Connect an oven's chamber to its vacuum valve, inside the cabinet. Coordinates are x right from the middle, y back from the front face, z up from the bench.

Both ends are compression fittings for 3/8 inch tube (9.53 mm), straight for at least 24 mm. The upper tube stop is at (-149.5, 338, 467), entered from below. The lower one is at (115, 7, 45.5), entered from behind.

The line passes a deck at z 160 to 161 through a 10 mm bush at x -149.5, y 338. It goes in from below, before the floor is fitted. Keep clear of:
- the rear foot rail, y 348 to 376, up to z 21
- the front foot rail, y -22 to 6, up to z 21
- mains terminals on the rear wall, around z 58, from y 351, with wires running forward
- a cut-out's case, x 12 to 48, from y 339, down to z 128, with terminals and wires below it at y 361

It carries solvent vapour under vacuum. The valve's seat is 6.4 mm. 500 a year.

The fittings and the bush fix a vertical leg on the left and a forward leg on the right. What remains is where to cross. I cross at z 108. There the tube passes 15 mm under the cut-out's case, in front of its terminals, and well above the mains terminals and their wires.

So the line drops from the upper fitting to z 108, crosses to x 115, drops to z 45.5 and runs forward. That takes three square bends, all of 20 mm centreline radius, so one bending die makes them. The shortest leg, 62.5 mm, keeps 22.5 mm straight between its bends for the clamp. Both ends are straight for over 300 mm.

At y 338 the tube stays 5 mm in front of the rear foot rail, and its lower end, at y 7, passes 1 mm behind the front one, so it can rise through the open floor.

The tube is 304 with a 0.9 mm wall. Its 7.73 mm bore is wider than the valve's seat. It is cleaned and passivated after bending.

CAD program (build123d, mm):

```python
"""Vacuum line. The origin is the upper tube stop, (-149.5, 338, 467) in the oven; the axes point as in the oven."""

from dataclasses import dataclass
from math import radians, tan
from build123d import *

Y = Vector(0, 1, 0)
Z = Vector(0, 0, 1)
SIDES = (-1, 1)
RUNNING = 0.05
WIDTH, DEPTH, HEIGHT = 372, 388, 572
HALF = WIDTH / 2
BOTTOM_Z = 8
CONSOLE_Y, CONSOLE_Z = -38, 161
AXIS_Z = HEIGHT - HALF
PORT_DROP = 97
PORT_X = 149.5
PANEL_Z = (BOTTOM_Z + CONSOLE_Z) / 2
VALVE_X = 147
SOCKET = 8
FITTING_ARM = 24
TUBE_STOP = FITTING_ARM - SOCKET  # from a fitting's middle to the end of its tube
CONNECTOR_REACH = 20
VALVE_TURNS = 4
SEAT_WIDTH, SEAT_ANGLE = 0.4, 60
OUTLET_WALL = 4.5  # between the seat and the end port
WASHER_T = 1.5
PACKING_LENGTH = 4
GLAND_LENGTH = 4


@dataclass(frozen=True)
class GasLine:
    """A gas line: its tube, fittings and angle needle valve."""
    z: float
    tube: float
    wall: float
    bend: float
    nose: float  # compression thread, 20 to the inch
    nut: float  # across flats
    block: float  # square of the elbows
    pipe: tuple  # ISO 7-1 thread of the valve's ports: diameter, pitch, tap drill
    pipe_reach: float  # of a taper fitting that is pulled up; one at its limit goes a turn further
    pipe_tapped: float  # to the tap's tip, which leads the full thread by two turns
    pipe_drilled: float
    side_port: float  # behind the valve's shoulder
    outlet: float  # across the round end, which leaves room for a spanner on the elbow's nut
    elbow_reach: float  # from the valve's side to the middle of its elbow
    body: float  # across flats
    seat: float  # behind the valve's shoulder
    bonnet: float
    bonnet_nut: float  # across flats
    bonnet_length: float
    packing: float
    wave: float  # across the wave washer that keeps the packing loaded
    stem: float
    thread: tuple
    thread_end: float  # of the shut stem, behind the valve's shoulder
    needle: float
    orifice: float
    bush: float
    hub: float
    knob: float
    rim: float  # height of the knob's widest line

    @property
    def bore(self):
        return self.tube - 2 * self.wall

    @property
    def length(self):
        """Of the body, behind its shoulder."""
        return self.hexagon + self.pipe_drilled

    @property
    def hexagon(self):
        """Its length."""
        return self.seat + OUTLET_WALL

    @property
    def side_mouth(self):
        return 0, self.body / 2, -self.side_port

    @property
    def ports(self):
        """The mouth of each pipe thread, and the way in."""
        return (self.side_mouth, -Y), ((0, 0, -self.length), Z)

    @property
    def ledge(self):
        """Where the packing washer lies, over the valve's shoulder."""
        return self.bonnet_length - 8

    @property
    def gland_top(self):
        return self.ledge + WASHER_T + PACKING_LENGTH + GLAND_LENGTH

    @property
    def stem_shoulder(self):
        return self.ledge - VALVE_TURNS * self.thread[1]

    @property
    def shank(self):
        """The stem's own diameter, in rings that are reamed to its nominal one."""
        return self.stem - RUNNING

    @property
    def skirt(self):
        """The depth of the packing nut."""
        return self.bonnet_length - 3.5

    @property
    def crown_hole(self):
        return self.stem + 0.5

    def on_cone(self, r):
        """The point (r, z) of the cone that seat and needle share."""
        return r, (r - self.orifice / 2 - SEAT_WIDTH) / tan(radians(SEAT_ANGLE / 2)) - self.seat

    @property
    def elbow(self):
        return Vector(VALVE_X - self.body / 2 - self.elbow_reach, CONSOLE_Y + self.side_port, self.z)

    @property
    def elbow_socket(self):
        return self.elbow + Y * TUBE_STOP

    @property
    def mouth(self):
        return Vector(VALVE_X, CONSOLE_Y + self.length + CONNECTOR_REACH, self.z)

    @property
    def stub_length(self):
        return DEPTH + STUB - self.mouth.Y + SOCKET


VACUUM = GasLine(z=PANEL_Z - 39, tube=9.53, wall=0.9, bend=20, nose=14.29, nut=17, block=16, pipe=(13.16, 1.337, 11.8),
                 pipe_reach=9.7, pipe_tapped=16, pipe_drilled=18.5, side_port=29, outlet=22,
                 elbow_reach=16, body=32, seat=36, bonnet=18, bonnet_nut=22, bonnet_length=15, packing=14, wave=16,
                 stem=8, thread=(12, 1), thread_end=9, needle=8, orifice=6.4, bush=16, hub=26, knob=49, rim=20)
STUB = 45
RISER_Y = 338
CROSSING_Z = 108
VACUUM_HEAD, VENT_HEAD = [Vector(s * PORT_X, RISER_Y, AXIS_Z - s * PORT_DROP) for s in SIDES]  # the elbows over the risers
VACUUM_RUN = [VACUUM_HEAD - Z * TUBE_STOP, Vector(-PORT_X, RISER_Y, CROSSING_Z),
              Vector(VACUUM.elbow.X, RISER_Y, CROSSING_Z), Vector(VACUUM.elbow.X, RISER_Y, VACUUM.z), VACUUM.elbow_socket]
outer = VACUUM.tube
bore = VACUUM.bore
radius = VACUUM.bend
run = VACUUM_RUN

with BuildPart() as tube:
    with BuildLine() as path:
        FilletPolyline(*[p - run[0] for p in run], radius=radius)
    with BuildSketch(Plane((0, 0, 0), z_dir=run[1] - run[0])):
        Circle(outer / 2)
        Circle(bore / 2, mode=Mode.SUBTRACT)
    sweep(path=path.line)

result = tube.part
```
